Three motor leads run along the top of each quadcopter arm, under the propeller. Please design their protection against blade fragments and snagging.

Measure from the motor's axis, along the arm, and up from the arm's top face.
- The top face is flat over 9.6 mm of width; beyond that its edges are bevelled.
- The leads are 1.7 mm across, side by side at 2 mm pitch, their centres 1.8 mm up.
- They come out of a sleeve 18 mm from the axis and start to rise from the arm at 68 mm.
- The blades pass 18.6 mm up.

No holes may be made in the arm here, since they would weaken it. Crews must be able to remove the protection when they change an arm. Four go on each craft, 12,000 a year.

The leads need the same shelter over their whole straight run, so one constant section will do: a channel extruded in polycarbonate, which is tough against fragments, and sawn to 50 mm. That covers the arm from 18 to 68 mm.

The channel is 9.6 mm wide, as wide as the arm's flat. With 1.2 mm walls it is 7.2 mm wide inside, for leads that take 5.7 mm. The roof's underside is 2.8 mm up and the leads' tops are at 2.65 mm, so they are held down without being squeezed. Outside it is 4 mm high, 14.6 mm below the blades.

The upper edges are bevelled 1 mm so that little catches on them. The two wall feet, 1.2 x 50 mm each, stand on adhesive tape. This needs no hole and peels off for repair.

The model, in CadQuery:

```python
"""Wire cover. x runs toward the motor from the end that lies 68 mm from its axis; z is up from the arm's top face."""

import cadquery as cq

COVER_L = 50
COVER_W = 9.6
COVER_H = 4
COVER_WALL = 1.2
COVER_BEVEL = 1


def cover_profile():
    """Corners of the extruded channel: across the arm, up."""
    out, inner, roof, bevel = COVER_W / 2, COVER_W / 2 - COVER_WALL, COVER_H - COVER_WALL, 0.4
    half = [(inner - bevel, roof), (inner, roof - bevel), (inner, 0), (out, 0), (out, COVER_H - COVER_BEVEL), (out - COVER_BEVEL, COVER_H)]
    return half + [(-y, z) for y, z in reversed(half)]


result = cq.Workplane("YZ").polyline(cover_profile()).close().extrude(COVER_L)
```
